A floor robot steers with a small turret that swivels endlessly about a vertical axis and carries the drive axle. Design the turret's upper body.

Zero is the axle's centre, x along the axle. A fixed acetal spigot, 9.0 mm across at its foot, which has a 0.3 mm chamfer, runs from 8.5 to 17.5 mm and widens upward by 0.6 degrees a side, in a room 13 mm across. A greased steel shim, 20 x 28 mm, faces down at 13.9 mm; inside it a fixed ring 19.4 mm across comes down to 13.4 mm.

Below the spigot a bevel wheel, 17.6 mm across, turns from 3.6 to 8.0 mm and must keep the carrier from dropping off. Its pinion, 12.4 mm across, sits on the 3 mm axle out to x = 9.5. The wheel hubs start at x = ±11.6.

A cap closes the underside, with 2.9 mm holes for 2.6 x 8 tapping screws at y = ±12.5, in recesses 5.4 mm wide and 0.6 deep.

The load is 1.75 N running, 100 N under a hand. The bevel teeth allow 1 degree of tilt. 100,000 a year.

The tilt limit sizes the neck. It is 8.6 mm long, but its lead-in and the spigot's chamfer take 0.3 mm each, so it bears over 8.0 mm. With 0.15 mm of play on the spigot it would tilt by 0.15 / 8.0, or 1.07 degrees, and miss the limit. So the play is 0.13 mm, with a bore 9.13 mm across at its foot, which gives 0.93 degrees. Its bore tapers with the spigot, so the play is the same all the way up. At 12 mm across it clears its room, and its foot, at 8.5 mm, rests on the bevel wheel when the robot is lifted.

Weight goes into the shim through two arcs at 13 mm radius, which end 0.3 mm inside its outer edge. The body is only 22.6 mm wide between the hubs, so a full ring of that radius would not fit; the arcs cover 90 degrees each, fore and aft. A hand's 100 N on 55 mm² is 1.8 MPa.

Nylon slides well on both the steel and the acetal spigot. The mould parts on the axle's plane, so the half-round bearings, 3.2 mm for the 3 mm axle, need no slide. Walls are about 1.5 mm. Two screw bosses, joined to the end walls, stand 0.6 mm below that plane and locate the cap.

CAD program (build123d, mm):

```python
"""Turret carrier. z = 0 is the axle's centre; AXLE_Z, WELL_CEILING, SHIM_Z, SPIGOT_FOOT and NECK_TOP are heights from the floor, 13 mm lower."""

import math
from build123d import *

DRAFT = 0.6
LEAD_IN, ROOT_R = 0.3, 0.6  # chamfer at fits, radius in inside corners
PILOT_D = 2.1
BOSS_D = 5.2
WHEEL_D = 26
AXLE_Z = WHEEL_D / 2
AXLE_D = 3
PLAY = 0.2
WHEEL_ROOM = 1.4
WELL_CEILING = WHEEL_D + WHEEL_ROOM
SHIM_T = 0.5
SHIM_Z = WELL_CEILING - SHIM_T
THRUST_R, THRUST_W, THRUST_ARC = 13, 1.4, 90  # two arcs on the carrier that bear on the shim, fore and aft of the axle
SPIGOT_D = 9
JOURNAL_PLAY = 0.13
SPIGOT_FOOT, NECK_TOP, NECK_D = 21.5, 30.1, 12  # the carrier's neck surrounds the spigot between these heights from the floor, and can tilt by 0.93 degrees
CARRIER_R, CARRIER_W, CARRIER_WALL, CARRIER_ROOM = 16.5, 22.6, 1.5, 9.2
CAP_PILOT = 0.6
CAP_SCREWS = [(0, -12.5), (0, 12.5)]


def lean(height, degrees=DRAFT):
    return abs(height) * math.tan(math.radians(degrees))


def turned(*corners):
    """A solid of revolution about Z, from its (r, z) corners."""
    with BuildPart() as solid:
        with BuildSketch(Plane.XZ):
            Polygon(*corners, align=None)
        revolve(axis=Axis.Z)
    return solid.part


def post(d, root, tip, draft=DRAFT):
    """A drafted round post or core pin, d across at its tip."""
    return turned((0, root), (d / 2 + lean(tip - root, draft), root), (d / 2, tip), (0, tip))


def bore(d, mouth, end, both=False, draft=0):
    """A hole with a lead-in at its mouth, or at both ends; with draft it is d across at half its depth."""
    step, taper = math.copysign(LEAD_IN, end - mouth), lean(end - mouth, draft) / 2
    far = [(d / 2, end - step), (d / 2 + LEAD_IN, end)] if both else [(d / 2 - taper, end)]
    return turned((0, mouth), (d / 2 + taper + LEAD_IN, mouth), (d / 2 + taper, mouth + step), *far, (0, end))


def journal(d, foot, top):
    """A drafted journal, or its bore, that is d across at the spigot's foot: they all taper alike, so that their play is even."""
    low, high = (d / 2 + (z - SPIGOT_FOOT) * lean(1) for z in (foot, top))
    return turned((0, foot), (low, foot), (high, top), (0, top))


def block(length, width, root, tip, r=0, draft=DRAFT):
    """A drafted block, rib or pocket, length by width at its tip."""
    with BuildPart() as solid:
        for z, grow in ((root, lean(tip - root, draft)), (tip, 0)):
            with BuildSketch(Plane.XY.offset(z)):
                if r and 2 * r >= width:
                    SlotOverall(length + 2 * grow, width + 2 * grow)
                elif r:
                    RectangleRounded(length + 2 * grow, width + 2 * grow, r + grow)
                else:
                    Rectangle(length + 2 * grow, width + 2 * grow)
        loft(ruled=True)
    return solid.part


def boss(d, root, tip):
    """A round boss with a blend at its root; here, the neck."""
    step, r = math.copysign(ROOT_R, tip - root), d / 2 + lean(tip - root)
    with BuildPart() as solid:
        with BuildSketch(Plane.XZ):
            with BuildLine():
                blend = TangentArc((r + ROOT_R, root), (r, root + step), tangent=(-1, 0))
                Polyline(blend @ 1, (d / 2, tip), (0, tip), (0, root), blend @ 0)
            make_face()
        revolve(axis=Axis.Z)
    return solid.part


def carrier_form(inset, root, tip, draft=DRAFT):
    return post(2 * (CARRIER_R - inset), root, tip, draft) & block(CARRIER_W - 2 * inset, 3 * CARRIER_R, root, tip, draft=draft)


def axle_bearing():
    return Rot(Y=90) * post(AXLE_D + PLAY, -CARRIER_R, CARRIER_R, 0)


roof = CARRIER_ROOM + CARRIER_WALL
with BuildPart() as carrier:
    add(carrier_form(0.1, 0, roof))
    add(carrier_form(CARRIER_WALL, 0, CARRIER_ROOM), mode=Mode.SUBTRACT)
    add(boss(NECK_D, roof, NECK_TOP - AXLE_Z))
    add(boss(NECK_D, CARRIER_ROOM, SPIGOT_FOOT - AXLE_Z))
    with Locations((0, 0, -AXLE_Z)):
        add(journal(SPIGOT_D + JOURNAL_PLAY, SPIGOT_FOOT, NECK_TOP), mode=Mode.SUBTRACT)
        add(post(SPIGOT_D, NECK_TOP, NECK_TOP - 1.5 * LEAD_IN, 45), mode=Mode.SUBTRACT)  # lead-in
    with BuildSketch(Plane.XY.offset(roof)):  # thrust arcs
        for middle in (90, 270):
            SlotArc(Edge.make_circle(THRUST_R, start_angle=middle - THRUST_ARC / 2, end_angle=middle + THRUST_ARC / 2), THRUST_W)
    extrude(amount=SHIM_Z - AXLE_Z - roof, taper=1)
    with Locations(CAP_SCREWS):
        add(post(BOSS_D, CARRIER_ROOM, -CAP_PILOT))
    for x, y in CAP_SCREWS:  # each boss is joined fully to the wall
        add(Pos(x, 1.16 * y) * block(BOSS_D - 1.6, 2, CARRIER_ROOM, 0))
    with Locations(CAP_SCREWS):
        add(bore(PILOT_D, -CAP_PILOT, CARRIER_ROOM - 0.5, draft=DRAFT), mode=Mode.SUBTRACT)
    add(axle_bearing(), mode=Mode.SUBTRACT)

result = carrier.part
```
